We need the top of a lever-operated test socket. It guides component leads of up to 1.0 mm between pairs of spring fingers and backs those fingers. Sizes in mm from the socket's centre on the board.

- Case opening: 33.5×15.5.
- Base: top at z 9; peg holes 1.3×2 deep at (14.5, 3.3) and (−14.5, −3.3); 1.3 screw holes at x ±14.25.
- Fingers: 3.5 wide, 0.15 thick, rows at y ±3.81. Each fixed finger's back is at x −5.14 to 10.1, pitch 2.54; its partner opens to 1.49 towards −x. They grip at z 10.6. Tips flare to z 11.2, the fixed ones by 0.2, and are in place before this part goes on, while a jig holds the lever down and so the fingers shut.
- Lever: 1.4 wire, axis x −11.5, z 9, collar 2.2×1.2 at y 5.6; crank radius 1.7 within y ±3.7. Its arm, at y −6.5, swings up 93° from −x, while the crank swings down from 10° above +x.
- Slide: nose to z 10, x −10.5 to −8.3; spine to z 8.9.

Leads press with about 1.1 N each. 100,000 a year.

The fingers need a firm back exactly where they grip, so a rib stands between neighbouring contacts, 1.05 mm thick at z 10.6. One face backs a fixed finger, the other stops the next moving one, and 1.19 mm stays open between the strips.

Above the grip each rib narrows to 0.5 mm, which makes a funnel for the leads. Below, it narrows to 0.4 mm, so that it enters between the flared tips and eases them aside as the cover goes down. One rib in each row rises to the top and marks off the first three ways.

The piece is moulded in glass-filled PBT, 3 mm thick. Its two windows widen up and down from the grip height, so the mould's halves meet there. The underside holds the upper half of the lever's bearings and a hollow for crank and nose. A corner is cut away for the arm, and the end of that notch stops the raised lever. Two pegs locate the cover and two countersunk screws hold it.

The model, in CadQuery:

```python
"""Socket cover."""

import cadquery as cq
from math import cos, radians, tan

DRAFT = 1.5
RIB_DRAFT = 0.5
SOCKET_L, SOCKET_W, SOCKET_H, SOCKET_R = 33, 15, 12, 1.5
PITCH, ROWS, WAYS, LAST_WAY_X = 2.54, 7.62, 7, 10.1  # dual in-line grid
SPLIT_Z = 9
SLOT_X, SLOT_W, RIB_T, RIB_DROP, CREST_T, HIGH_RIB = -7.1, 4, 1.05, 0.8, 0.5, 2
RIB_Z, KEEL_T = 9.6, 0.4  # the ribs narrow downward, to lead in past the fingers' tips
LABEL_L, LABEL_W, LABEL_DEPTH = 13.6, 2, 0.5
SOCKET_SCREWS, SOCKET_SCREW_D, SOCKET_HEAD_D = 28.5, 1.6, 3
PEG_X, PEG_Y, PEG_D, PEG_H = 14.5, 3.3, 1.2, 1.5
PLAY = 0.2  # between moulded parts that run
PIVOT_X = -11.5
LEVER_D = 1.4
NOTCH_Y = -5.3
NOTCH_X = PIVOT_X + 0.85
THROW = 1
PAST_CENTRE = 10
CRANK_ROOM = 7.8
COLLAR_Y, COLLAR_L = 5.6, 1.2  # a head on the far journal locates the lever
HEAD_D = 2.2
GRIP_Z = 10.6
NOSE_L = 1.5
NOSE_TOP = 10
ROW_SIDES = (ROWS / 2, -ROWS / 2)
WAY_X = [LAST_WAY_X - PITCH * k for k in reversed(range(WAYS))]
PEG_SPOTS = [(PEG_X, PEG_Y), (-PEG_X, -PEG_Y)]
CRANK_X = PIVOT_X + THROW * cos(radians(PAST_CENTRE))
NOSE_X = CRANK_X + LEVER_D / 2
CREST_Z = SOCKET_H - RIB_DROP
CRANK_ROOM_X = PIVOT_X - LEVER_D / 2 - 2 * PLAY


def journal_seat():
    """The lever's bearing and the groove for its collar, half in the base and half in the cover. The fingers press the journals to one side, so the play costs no stroke."""
    bearing = (
        cq.Workplane("XZ", origin=(0, NOTCH_Y, 0))
        .moveTo(PIVOT_X + PLAY / 2, SPLIT_Z)
        .circle((LEVER_D + PLAY) / 2)
        .extrude(NOTCH_Y - COLLAR_Y)
    )
    groove = (
        cq.Workplane("XZ", origin=(0, COLLAR_Y, 0))
        .moveTo(PIVOT_X, SPLIT_Z)
        .circle(HEAD_D / 2 + PLAY)
        .extrude(COLLAR_L / 2 + PLAY, both=True)
    )
    return bearing.union(groove)


def cover_windows(to_z):
    """Both windows, widening up or down from the height at which the fingers grip."""
    x0, x1 = SLOT_X, LAST_WAY_X + (RIB_T - CREST_T) / 2
    widening = 2 * abs(to_z - GRIP_Z) * tan(radians(DRAFT))
    return (
        cq.Workplane("XY", origin=((x0 + x1) / 2, ROWS / 2, GRIP_Z))
        .rect(x1 - x0, SLOT_W)
        .workplane(offset=to_z - GRIP_Z)
        .rect(x1 - x0 + widening, SLOT_W + widening)
        .loft()
        .mirror("XZ", union=True)
    )


def cover_rib(top):
    """It backs a fixed finger and stops the next moving one; their flared tips lie on its slopes."""
    side = [(KEEL_T / 2, RIB_Z), (RIB_T / 2, GRIP_Z), (CREST_T / 2, CREST_Z)]
    if top > CREST_Z:
        side.append((CREST_T / 2 - (top - CREST_Z) * tan(radians(DRAFT)), top))
    return (
        cq.Workplane("XZ")
        .polyline(side + [(-x, z) for x, z in reversed(side)])
        .close()
        .extrude(SLOT_W / 2 + PLAY, both=True)
    )


top = cq.Workplane("XY", origin=(0, 0, SOCKET_H))
split = cq.Workplane("XY", origin=(0, 0, SPLIT_Z))

half_l, half_w = (SOCKET_L - PLAY) / 2, (SOCKET_W - PLAY) / 2
outline = (
    cq.Sketch()
    .polygon(
        [
            (-half_l, NOTCH_Y),
            (NOTCH_X, NOTCH_Y),
            (NOTCH_X, -half_w),
            (half_l, -half_w),
            (half_l, half_w),
            (-half_l, half_w),
            (-half_l, NOTCH_Y),
        ]
    )
    .vertices("<X or >X")
    .fillet(SOCKET_R)
)

cover = (
    cq.Workplane("XY", origin=(0, 0, SPLIT_Z))
    .placeSketch(outline)
    .extrude(SOCKET_H - SPLIT_Z, taper=RIB_DRAFT)
    .faces(">Z")
    .edges()
    .chamfer(0.15)
    .cut(cover_windows(SOCKET_H))
    .cut(cover_windows(SPLIT_Z))
)

for y in ROW_SIDES:
    for x in [WAY_X[0] - PITCH, *WAY_X]:
        cover = cover.union(cover_rib(CREST_Z).translate((x + RIB_T / 2, y, 0)))
    cover = cover.union(cover_rib(SOCKET_H).translate((WAY_X[HIGH_RIB] + RIB_T / 2, y, 0)))

cover = (
    cover.copyWorkplane(top)
    .moveTo((SLOT_X + LAST_WAY_X) / 2, 0)
    .rect(LABEL_L, LABEL_W)
    .cutBlind(-LABEL_DEPTH, taper=DRAFT)
)

# room for the crank and the slide's nose
room_end = NOSE_X + NOSE_L + PLAY
cover = (
    cover.copyWorkplane(split)
    .moveTo((CRANK_ROOM_X + room_end) / 2, 0)
    .rect(room_end - CRANK_ROOM_X, CRANK_ROOM)
    .cutBlind(NOSE_TOP + PLAY - SPLIT_Z, taper=RIB_DRAFT)
    .cut(journal_seat())
)

cover = (
    cover.copyWorkplane(split)
    .pushPoints(PEG_SPOTS)
    .circle(PEG_D / 2)
    .extrude(-PEG_H, taper=DRAFT)
)

cover = (
    cover.copyWorkplane(top)
    .rarray(SOCKET_SCREWS, 1, 2, 1)
    .cskHole(SOCKET_SCREW_D + PLAY, SOCKET_HEAD_D + PLAY, 90)
)

result = cover
```
